Power cables come into a drive through its floor, with their lugs already crimped on. The fitter takes away the front half of this entry, lays the cables in and puts it back. Please design that half.

Datum: x from the middle, y back from the covers' face, z up from the case's lower edge.

- Cables: nine, up to 150 mm², at 43 mm pitch about x 0, in three circuits of three. A steel ring round a single phase would heat up.
- Floor plate: top at z 6, open between x ±188; holes 4.5 at x ±201, y 20 and 60, for M4 screws from below.
- Cable rail: front face at y 74. The cables are strapped to it, so they do not pull on your part.
- Rubber seal, 1.5 thick, glued on top: x ±194, y 18 to 73.5.
- Front: cover at y 1.2; its side seats leave 421 between them.

2,000 a year.

Cables with lugs on cannot be threaded, so the openings must be open toward the rear when this part is away. That makes it a comb: three notches, closed by the cable rail once it is back in place.

Each notch takes a whole circuit, so no phase has a steel ring to itself. It is 113 mm wide, which is two pitches of 43 plus 27, so the outer cables have 13.5 mm beside their axes. The notches start at y 30 and leave 44 mm up to the rail. The teeth between them are 16 mm wide and end 0.5 mm short of the rail.

The front strip spans the 376 mm opening in the floor. A 12 mm lip, folded up along it, keeps it straight. At 418 mm wide the comb passes between the cover seats with 1.5 mm at each side.

Four press-in M4 nuts take the screws from below, so there are no loose nuts to drop among the terminals. The comb is laser-cut and bent from 1.5 mm galvanised sheet.

The part in build123d (millimetres):

```python
"""Entry comb. X and Y are the brief's; Z = 0 is the comb's underside, on the floor plate at the brief's z 6."""

from build123d import *

def grid(xs, ys):
    return [(x, y) for y in ys for x in xs]


def pair(half):
    return (-half, half)


def row(count, pitch, middle=0):
    return [middle + (k - (count - 1) / 2) * pitch for k in range(count)]


CLINCH = {3: (4.2, 6.3, 1.5), 4: (5.4, 7.9, 2), 5: (6.4, 8.7, 2), 6: (8.7, 11, 4)}  # shank, across, high
SHEET = 1.5
INSERT_X = 209  # half width of what passes between the cover seats
TOP_FRONT_Y = 3
RAIL_Y = 74
COMB_NOTCH, COMB_NOTCH_Y, COMB_LIP, COMB_SCREWS = 113, 30, 12, grid(pair(201), (20, 60))
POLE_PITCH, POLE_Z = 43, 130
BLOCK_POLE_Y = -3  # only sets the heights in BLOCKS; the comb uses their x alone
BLOCKS = grid(row(3, 3 * POLE_PITCH), [POLE_Z - BLOCK_POLE_Y])


def panel(x0, x1, y0, y1, r=0, mode=Mode.ADD):
    """In a sketch: a rectangle between limits."""
    patches([((x0 + x1) / 2, (y0 + y1) / 2)], (abs(x1 - x0), abs(y1 - y0)), r, mode)


def patches(points, size, r=0, mode=Mode.SUBTRACT):
    """In a sketch: like rectangles, as a rule windows."""
    with Locations(*points):
        if r:
            RectangleRounded(*size, r, mode=mode)
        else:
            Rectangle(*size, mode=mode)


def holes(points, d):
    """In a sketch: like holes."""
    with Locations(*points):
        Circle(d / 2, mode=Mode.SUBTRACT)


def across(along, start, end):
    """The plane of a section drawn along X or Y, from which it is extruded over start to end."""
    return Plane.XZ.offset(-end) if along == "X" else Plane.YZ.offset(start)


def borders(line, width):
    """The right and left edges of a band along a line of points."""
    points = [Vector(*p) for p in line]
    normals = [Vector(a.Y - b.Y, b.X - a.X).normalized() for a, b in zip(points, points[1:])]
    mitres = [normals[0], *((m + n) / (1 + m.dot(n)) for m, n in zip(normals, normals[1:])), normals[-1]]
    return [[p + m * half for p, m in zip(points, mitres)] for half in pair(width / 2)]


def bent(along, line, t, start, end):
    """In a part: sheet t thick along a middle line with square bends of inside radius t."""
    right, left = borders(line, t)
    plane = across(along, start, end)
    with BuildSketch(plane) as section:
        Polygon(*right, *left[::-1], align=None)
        for k in range(1, len(line) - 1):
            turns_left = (left[k] - left[k - 1]).cross(left[k + 1] - left[k]).Z > 0
            for corner, r in zip((left[k], right[k]), (t, 2 * t) if turns_left else (2 * t, t)):
                fillet(section.vertices().sort_by_distance(corner)[0], r)
    extrude(section.sketch, amount=end - start, dir=plane.z_dir)


def flange(side, at, limits, height, t):
    """In a part: a flange on that side of a plate lying on Z = 0, its outside at `at`; a negative height folds it down."""
    out = 1 if side[0] == "+" else -1
    middle = at - out * t / 2
    bent(side[1], [(at - out * 2.5 * t, t / 2), (middle, t / 2), (middle, height if height > 0 else t + height)], t, *limits)


COMB_END_Y = RAIL_Y - 0.5

with BuildPart() as comb:
    with BuildSketch() as outline:
        panel(*pair(INSERT_X), TOP_FRONT_Y + 2 * SHEET, COMB_END_Y)
        patches([(x, COMB_END_Y) for x, _ in BLOCKS], (COMB_NOTCH, 2 * (COMB_END_Y - COMB_NOTCH_Y)), 5)
        fillet(outline.vertices().group_by(Axis.Y)[-1], 3)
        holes(COMB_SCREWS, CLINCH[4][0])
    extrude(amount=SHEET)
    flange("-Y", TOP_FRONT_Y, pair(INSERT_X), COMB_LIP, SHEET)

result = comb.part
```
